A rope saw on an underwater arm slides toward its work on two 14 mm rails, and this part carries the saw's 54 mm drive tube on them. Taking the tube's axis and the part's rear face as datums, the rails lie 38 mm to each side and 84 mm below, running in bushes of 18 mm outside diameter; an M8 rod pushes from behind, 64 mm below the axis, with up to 157 N, and a separate half-clamp closes over the tube with M4 screws 31 mm to each side, at 11, 29, 47 and 65 mm. The disc's rim puts 54 N sideways on the tube 297 mm ahead of the rear face, a fixed cylinder lies below with its top 82 mm under the axis, 130 mm of length is free, a 24 mm zinc anode needs a place, and 100 a year will work in sea water.

The side force acts 260 mm ahead of the part's middle, so it twists the saddle with 54 × 0.26 = 14 N m. I make the part 75 mm long and put a bush seat at each end of both rail bores. With 25 mm bushes, their centres stand 50 mm apart, and the front ones take about 150 N each.

It is milled from a block of 316, which stands the sea, and the seats are bored in line so that the bushes don't bind. Between the rails, the underside lies 79 mm below the axis, 3 mm clear of the cylinder. A half-round seat takes the tube, with eight M4 threads beside it.

A solid block would be needlessly heavy. A 23 mm window across the legs and a pocket from the front take out about 0.9 kg. The rear leg stays 26 mm thick and solid, because the push rod screws into it. The anode's M5 thread is in one flank, where the metal is thick.

The part in CadQuery (millimetres):

```python
"""Cutter saddle."""

import cadquery as cq

PITCH = {2.5: 0.45, 3: 0.5, 4: 0.7, 5: 0.8, 6: 1, 8: 1.25, 10: 1.5, 14: 2, 16: 2}  # ISO metric coarse
ANODE_TAP = 8
BLOCK_TOP = 98
RAIL_X = 38
RAIL_Z = 96
FEED_Z = 116
SAW_Z = 180
SADDLE_L = 75
SADDLE_HALF = 35
CLAMP_X = 31
CLAMP_SCREWS = (11, 29, 47, 65)
SLIDE_BUSH = 18
SADDLE_WINDOW = (26, 49)
TUBE_D = 54


def tap(body, plane, places, d, depth):
    """A blind thread, with its core hole three pitches deeper."""
    pitch = PITCH[d]
    thread = cq.Workplane(plane).pushPoints(places).circle(d / 2).extrude(depth)
    core = cq.Workplane(plane).pushPoints(places).circle(round(d - pitch, 1) / 2).extrude(depth + 3 * pitch)
    return body.cut(thread).cut(core)


CLAMP_SPOTS = [(way * CLAMP_X, z) for way in (-1, 1) for z in CLAMP_SCREWS]
SADDLE_ANODE = cq.Plane(origin=(SADDLE_HALF, -21, SADDLE_L / 2), xDir=(0, 1, 0), normal=(-1, 0, 0))

rail, belly, lintel = RAIL_Z - SAW_Z, BLOCK_TOP + 3 - SAW_Z, -37
near, far = SADDLE_WINDOW

# One half with its rail boss, blended and mirrored
saddle = (
    cq.Workplane("XY")
    .box(SADDLE_HALF, -belly, SADDLE_L, centered=False)
    .translate((0, belly, 0))
    .union(cq.Workplane("XY").center(RAIL_X, rail).circle(12).extrude(SADDLE_L))
    .edges("|Z")
    .edges(cq.selectors.BoxSelector((20, belly - 1, 0), (SADDLE_HALF + 1, belly + 9, SADDLE_L)))
    .fillet(5.5)
    .mirror("YZ", union=True)
)
saddle = saddle.cut(cq.Workplane("XY").circle(TUBE_D / 2).extrude(SADDLE_L))

pocket = (
    cq.Workplane("XY", origin=(0, (belly + 5 + lintel) / 2, near + 5))
    .rect(2 * 22, lintel - belly - 5)
    .extrude(SADDLE_L - near - 5)
    .edges("|Z")
    .fillet(6.5)
)
window = (
    cq.Workplane("YZ")
    .polyline([(-120, near), (lintel, near), (lintel, far), (-120, far)])
    .close()
    .extrude(60, both=True)
    .edges("|X and >Y")
    .fillet(5.5)
)
saddle = saddle.cut(pocket).cut(window)

bushes = (
    cq.Workplane("XY")
    .pushPoints([(-RAIL_X, rail), (RAIL_X, rail)])
    .circle(SLIDE_BUSH / 2)
    .extrude(SADDLE_L)
)
feed = cq.Workplane("XY").center(0, FEED_Z - SAW_Z).circle(8 / 2).extrude(near + 5)
saddle = saddle.cut(bushes).cut(feed)

saddle = tap(saddle, "XZ", CLAMP_SPOTS, 4, 10)
saddle = tap(saddle, SADDLE_ANODE, [(0, 0)], 5, ANODE_TAP)

result = saddle
```
